Two of these link a lifting mast to its linear guides, one on each side. They hang under the mast's base plate and ride on two runner blocks each.

Datum: the underside of the base plate; y is measured from the rail's centreline, toward the rear.
- Runners: mounting faces are vertical, with centres 42 and 162 mm below the datum. Each has four M4 threads, 5 mm deep, on a 26 mm square, reached from outside.
- Base plate: 8 mm thick. M5 x 20 screws come down through it at y = -34 and -14, in a line 5 mm outside the runners' faces.
- Lower end stop: a rubber buffer 10 mm across, its top 197 mm below the datum, at y = -12 in the same line. The lift can press down with 450 N, shared by both sides.
- The mast must stand plumb, as it carries a head high above.
- 400 a year.

All the interfaces lie on one face and two ends, so this can be a piece of flat bar. I saw it from 6061 aluminium, 10 mm thick, and then drill and tap it.

The ends decide whether the mast stands plumb, so both are faced square, to a length of 197 mm from base plate to buffer. The runner holes are 4.5 mm for M4 screws, and that play lets both cheeks be set level on a gauge before they are tightened.

The bar is 60 mm wide, from y = -42 to 18. That covers the runners' screws at ±13 and the forward pair from the base plate, with 8 mm beyond the last thread's centre. The 10 mm thickness leaves 2.5 mm of metal on each side of an M5 thread. With 225 N on the end, strength is no issue. The threads are 14 mm deep, for 12 mm of screw.

The part in build123d (millimetres):

```python
"""Lift cheek."""

import math
from functools import cache
from build123d import *

UP = (Align.CENTER, Align.CENTER, Align.MIN)
PITCH = {3: 0.5, 4: 0.7, 5: 0.8, 6: 1}
CLEAR = {3: 3.4, 4: 4.5, 5: 5.5, 6: 6.6}
DECK_Z = 374
DECK_T = 6
DECK_TOP = DECK_Z + DECK_T
MAST_Z = 595
MAST_PLATE = 8
BASE_PLATE_Z = MAST_Z - MAST_PLATE
RUNNERS_Z = (425, 545)
RUNNER_HOLES = 26
CHEEK_T = 10
CHEEK_Y = (-42, 18)
CHEEK_SCREWS = (-34, -14)
LIFT_BUFFER = 10


def square(x, y=None, at=(0, 0)):
    """Four points on a rectangle."""
    return [(at[0] + i * x / 2, at[1] + j * (y or x) / 2) for i in (-1, 1) for j in (-1, 1)]


def tan(degrees):
    return math.tan(math.radians(degrees))


LEFT = Rot(0, 90, 0)


def rod(d, start, end, mode=Mode.ADD):
    """A cylinder along z of each current place."""
    with Locations((0, 0, start)):
        Cylinder(d / 2, end - start, align=UP, mode=mode)


def block(x, y, z, mode=Mode.ADD):
    """A box between two values on each axis."""
    with Locations((sum(x) / 2, sum(y) / 2, sum(z) / 2)):
        Box(*(abs(b - a) for a, b in (x, y, z)), mode=mode)


def drilled(places, d, depth, above=0):
    """Holes that run against z of each place."""
    with Locations(*places):
        rod(d, -depth, above, Mode.SUBTRACT)


def tapped(places, d, depth):
    """Blind threads, with three pitches of core hole and the drill's point below them."""
    core, floor = (d - PITCH[d]) / 2, depth + 3 * PITCH[d]
    with Locations(*places):
        add(revolved(((0, 0), (d / 2, 0), (d / 2, -depth), (core, -depth), (core, -floor), (0, -floor - core / tan(59)))), mode=Mode.SUBTRACT)


@cache
def revolved(profile):
    """A solid of revolution about z, from its half section (radius, z)."""
    with BuildPart() as part:
        with BuildSketch(Plane.XZ):
            Polygon(*profile, align=None)
        revolve(axis=Axis.Z)
    return part.part


CHEEK_Z = DECK_TOP + LIFT_BUFFER
RUNNER_SCREWS = [p for z in RUNNERS_Z for p in square(RUNNER_HOLES, at=(0, z))]


@cache
def make_lift_cheek():
    """z = 0 is the lower end, which meets the buffer; the base plate lies on the upper end, at z = 197.

    Both cheeks are set level on a gauge before their screws are tightened."""
    length = BASE_PLATE_Z - CHEEK_Z
    with BuildPart() as part:
        block((-CHEEK_T / 2, CHEEK_T / 2), CHEEK_Y, (0, length))
        drilled([Pos(CHEEK_T / 2, y, z - CHEEK_Z) * LEFT for y, z in RUNNER_SCREWS], CLEAR[4], CHEEK_T)
        tapped([Pos(0, y, length) for y in CHEEK_SCREWS], 5, 14)
    return part.part


result = make_lift_cheek()
```
